Two neutral blades of a plug-in meter need a common contact. It only passes milliamps, for voltage sensing, but must touch reliably for decades outdoors.

Datum: the middle of the contact's seat on an insulating block. The blades are 2.4 thick and 19 wide, edge to edge in line, centred 36.5 either way along that line, and enter from above. Their entry is 28 above the seat. Insulating barriers stand at least 7.2 from the centre line on both sides of each blade, with phase contacts beyond.

Beside the seat, 13.25 to the right, a post rises to 9 above it, 10.7 x 32.2 on top. It has an M4 nut in the middle for the neutral wire and pilot holes for 3.5 screws 11 either way. No barrier stands between seat and post there. Insertion force should stay low. 20,000 a year.

At milliamps, spring matters more than conductivity, so a single piece of tinned phosphor bronze, 1.0 thick, does without backing springs.

A channel joins the two jaws and keeps them in line. At each end its walls rise and roll inward into leaves with a 0.8 gap. Each jaw is 12.8 wide and, while empty, leaves at least 0.8 to each barrier. A blade uses that up, and the rolls can then touch the barriers. This does no harm: they are insulating sheets, at most 1 thick, and yield.

A 2.4 blade pushes each leaf back 0.8. For the taller one, about 24 long and 17.5 wide net of its slit, that takes roughly 28 N and gives 230 MPa, well within spring temper.

The right roll stands 2.5 lower than the left. The blade therefore meets one leaf at a time, and the peak push is lower. A 1.5 slit makes two fingers of each leaf.

Between the jaws, one channel wall runs on into a 30 wide tab that lies on the post. Two tapping screws hold it down, and the middle hole takes the wire's M4 screw.

The model, in build123d:

```python
"""Neutral jaws: two pairs of rolled spring leaves that rise from the walls of one channel."""

from build123d import *

M4_CLEAR = 4.5
JAW_PITCH = 73
JAW_W = 19
SLIT = 1.5
NEUTRAL_X, NEUTRAL_T, NEUTRAL_H, NEUTRAL_GAP, NEUTRAL_ROLL, NEUTRAL_LEAF, NEUTRAL_SLIT = JAW_PITCH / 4, 1, 28, 0.8, 6, 7, 17
NEUTRAL_STAGGER = 2.5  # the right roll stands back, so that the blade meets one at a time
SPINE_W, SPINE_WALL, SPINE_TAB, SPINE_X = 2 * NEUTRAL_ROLL + NEUTRAL_GAP, 4, (10, 30), 31.5
SPINE_SCREWS = (-11, 11)
SPINE_HOLE = 3.8
NEUTRAL_BEND = NEUTRAL_ROLL / 2 - NEUTRAL_T
NEUTRAL_ROOT = [(SPINE_W - NEUTRAL_ROLL) / 2, (90, NEUTRAL_BEND)]
NEUTRAL_RUNS = {side: [*NEUTRAL_ROOT, NEUTRAL_H - NEUTRAL_ROLL - back, (180, NEUTRAL_BEND), NEUTRAL_LEAF - back] for side, back in ((1, NEUTRAL_STAGGER), (-1, 0))}
SPINE_RUN = [*NEUTRAL_ROOT, SPINE_WALL]
SPINE_TAB_RUN = [*SPINE_RUN, (-90, NEUTRAL_BEND), SPINE_TAB[0]]


def strip(run, t, start, heading=0):
    """The section of a strip whose middle line follows a run."""
    with BuildSketch() as section:
        with BuildLine():
            at, way = Vector(start), Vector(1, 0).rotate(Axis.Z, heading)
            for step in run:
                edge = JernArc(at, way, step[1] + t / 2, step[0]) if isinstance(step, tuple) else Line(at, at + way * step)
                at, way = edge @ 1, edge % 1
        trace(line_width=t)
    return section.sketch


def both_ways(run, t):
    """A section that runs to the right and to the left from the origin, its underside on the X axis."""
    with BuildSketch() as section:
        add(strip(run, t, (0, t / 2)))
        add(strip([(-s[0], s[1]) if isinstance(s, tuple) else s for s in run], t, (0, t / 2), 180))
    return section.sketch


with BuildPart() as jaws:
    for side, run in NEUTRAL_RUNS.items():
        with BuildSketch(*[Plane((0, k * JAW_PITCH / 2), (side, 0, 0), (0, -side, 0)) for k in (1, -1)]):
            add(strip(run, NEUTRAL_T, (0, NEUTRAL_T / 2)))
        extrude(amount=JAW_W / 2, both=True)
    with Locations((0, 0, NEUTRAL_H)), GridLocations(0, JAW_PITCH, 1, 2):
        Box(2 * SPINE_W, SLIT, 2 * NEUTRAL_SLIT, mode=Mode.SUBTRACT)
    # the channel, and the tab by which it is screwed down
    extrude(Plane.XZ * both_ways(SPINE_RUN, NEUTRAL_T), (JAW_PITCH - JAW_W) / 2, both=True)
    extrude(Plane.XZ * strip(SPINE_TAB_RUN, NEUTRAL_T, (0, NEUTRAL_T / 2)), SPINE_TAB[1] / 2, both=True)
    with Locations((SPINE_X - NEUTRAL_X, 0)):
        Hole(M4_CLEAR / 2)
        with Locations([(0, y) for y in SPINE_SCREWS]):
            Hole(SPINE_HOLE / 2)

result = jaws.part
```
